Job: steady the lower end of a hanging lift screw, and limit how far the screw can rise.

Datum: the screw's axis at the top of a 5 mm steel base plate, which has a 30.3 mm hole there and, round it, three 4.5 mm screw holes on a 40 mm circle.
- A 6000 ball bearing (10 x 26 x 8 mm) is pressed on the screw. It stands from 0 to 8 mm above the datum, must be free to slide up, and must stop after 8 mm.
- If a switch fails, the screw pulls up against this stop with about 1,900 N.
- The screw's thread is 16 mm in diameter. The housing goes over its lower end before the bearing does.
- A rubber buffer, 40 mm outside, 20 mm inside and 20 mm long, stands on top. The nut may come down to 40 mm above the datum, and then presses on it with up to 800 N.
- Under the base plate a pulley hub, 25 mm in diameter, starts 4.5 mm below the plate, and the pulley itself, 91 mm in diameter, 12 mm below it. Both rise with the screw.
- The housing stands inside the mast, whose nearest wall is 25 mm from the axis.
- 200 a year.

Everything here is round about one axis, so I turn it from 6061 bar: light, quick to cut and strong enough. Buffer and nut leave 20 mm of height, and I use it all.

The bearing floats in a 26 H7 bore, open at the bottom. The bore ends at a shoulder 16 mm up, exactly 8 mm above the bearing. The shoulder is 4 mm thick; 1,900 N shears it with only 1,900 / (pi x 26 x 4) = 6 MPa. Above it a 22 mm throat clears the 16 mm screw.

A spigot, 30 mm in diameter and 4 mm long, centres the housing in the base plate without reaching through it. The body is 48 mm in diameter, which clears the mast by 1 mm and seats the buffer out to its edge after a 2 mm chamfer; inside, the buffer overhangs the throat by 1 mm. Three blind M4 threads, 9 mm deep on a 40 mm circle, take screws from below and hold the housing down when the screw pulls up. With the screw right up, the pulley's hub stands 2.5 mm inside the bore, 0.5 mm clear all round, and the pulley is 4 mm from the plate. So the screws need button heads, 2.2 mm high; a cap screw's 4 mm head would touch.

The part in FreeCAD (millimetres):

```python
"""Foot bearing housing."""

import math
import FreeCAD as App
import Part
from FreeCAD import Vector

PLATE_TOP = 84
LOWEST = 150
OVERRUN = 4  # from each limit to its buffer
SCREW_FOOT = 92
LIFT_OFF = 8  # how far the screw can rise when the lift is lowered on something
NUT_FLANGE_T = 10
SAFETY_L = 22
FOOT_BEARING = (10, 26, 8, 15.1)
FOOT_BODY_D, FOOT_SPIGOT_D, FOOT_SPIGOT_L, FOOT_PCD, FOOT_THROAT_D, FOOT_TAP = 48, 30, 4, 40, 22, 9
BUFFER_L = 20
NUT_SEAT = 10


def sin(degrees):
    return math.sin(math.radians(degrees))


def cos(degrees):
    return math.cos(math.radians(degrees))


def ring_of(pcd, angles, centre=(0, 0)):
    return [(centre[0] + pcd / 2 * cos(a), centre[1] + pcd / 2 * sin(a)) for a in angles]


def turned(*corners):
    """A round part about z, from its half section (radius, z)."""
    points = [Vector(r, 0, z) for r, z in corners]
    section = Part.Face(Part.makePolygon(points + points[:1]))
    return section.revolve(Vector(0, 0, 0), Vector(0, 0, 1), 360)


FOOT_HOUSING_H = LOWEST + NUT_SEAT - NUT_FLANGE_T - SAFETY_L - OVERRUN - BUFFER_L - PLATE_TOP
FOOT_HOLES = ring_of(FOOT_PCD, (30, 150, 270))


def foot_housing_skin():
    """The outside from the spigot up; z = 0 lies on the base plate."""
    spigot, body = FOOT_SPIGOT_D / 2, FOOT_BODY_D / 2
    return [(spigot - 0.5, -FOOT_SPIGOT_L), (spigot, 0.5 - FOOT_SPIGOT_L), (spigot, 0), (body, 0), (body, FOOT_HOUSING_H - 2), (body - 2, FOOT_HOUSING_H)]


def foot_housing_bore():
    """The bore from below: the seat in which the bearing floats (26 H7), the shoulder that ends the screw's rise, and the throat."""
    seat, shoulder = FOOT_BEARING[1] / 2, SCREW_FOOT + LIFT_OFF - PLATE_TOP
    return [(seat + 0.5, -FOOT_SPIGOT_L), (seat, 0.5 - FOOT_SPIGOT_L), (seat, shoulder), (FOOT_THROAT_D / 2, shoulder), (FOOT_THROAT_D / 2, FOOT_HOUSING_H)]


housing = turned(*foot_housing_skin(), *reversed(foot_housing_bore()))
housing = housing.cut([Part.makeCylinder(4 / 2, FOOT_TAP, Vector(x, y, 0)) for x, y in FOOT_HOLES])

result = housing
Part.show(result)
```
